A toggle closes the contacts of our circuit breaker. Design its lower link, of which two work side by side.

From the foot pin to the knee pin is 37 mm; both pins are 8 mm, the foot pin 0.03 mm over. The foot pin turns in the 12 mm thick main link that stands between the two links. It must turn together with them and hold them in place. The knee pin turns in your link.

Each link has the space from 6 to 10.6 mm off the middle plane. The upper links pass just outside that.

A driving pin strikes an 18 mm roller on the knee and swings the links 53°. It reaches across their full width and must touch only the roller. Closed, the pair carries 1.8 kN in compression.

Greased for life, indoors. Yearly need: 8,000.

Two links share 1.8 kN, and each has 4.6 mm of width. A 4 mm plate fits with 0.3 mm on both sides. Beside the knee hole its section is (15 − 8.1) × 4 = 27.6 mm², so 900 N gives 33 MPa. Strength is easily met; wear in the knee hole and the blows of closing matter more. Hence 16MnCr5, blanked and case-hardened.

The two holes differ. At the knee it is 8.1 mm, to run on the pin. At the foot it is 8.0 mm, a press fit on the 8.03 mm pin. The press makes links and pin turn together, and holds the links on without clips. Blanking alone can't give it: the punch tears part of the hole's wall, and hardening shifts the size by hundredths. So both holes are punched small and reamed, and after hardening the foot hole is honed to 8.00–8.015 mm. That leaves at least 0.015 mm of press on a pin of 8.03 mm.

The ends are rounded to 7.5 mm radius. The knee roller has 9 mm, so it stands 1.5 mm proud and the driving pin meets only the roller.

The part in CadQuery (millimetres):

```python
"""Lower link, drawn about its own middle, with the foot hole at the origin. In place its middle lies 8.3 mm to one side of the toggle's middle plane."""

import cadquery as cq

PLAY = 0.1  # play of a running pin

LOWER_L = 37
LINK_T = 4


def link(length, r, t, first, second):
    """A straight link along x, from the hole of the first diameter to that of the second."""
    return (
        cq.Workplane("XZ")
        .center(length / 2, 0)
        .slot2D(length + 2 * r, 2 * r)
        .extrude(t / 2, both=True)
        .cut(cq.Workplane("XZ").circle(first / 2).extrude(t, both=True))
        .cut(cq.Workplane("XZ").center(length, 0).circle(second / 2).extrude(t, both=True))
    )


result = link(LOWER_L, 7.5, LINK_T, 8, 8 + PLAY)
```
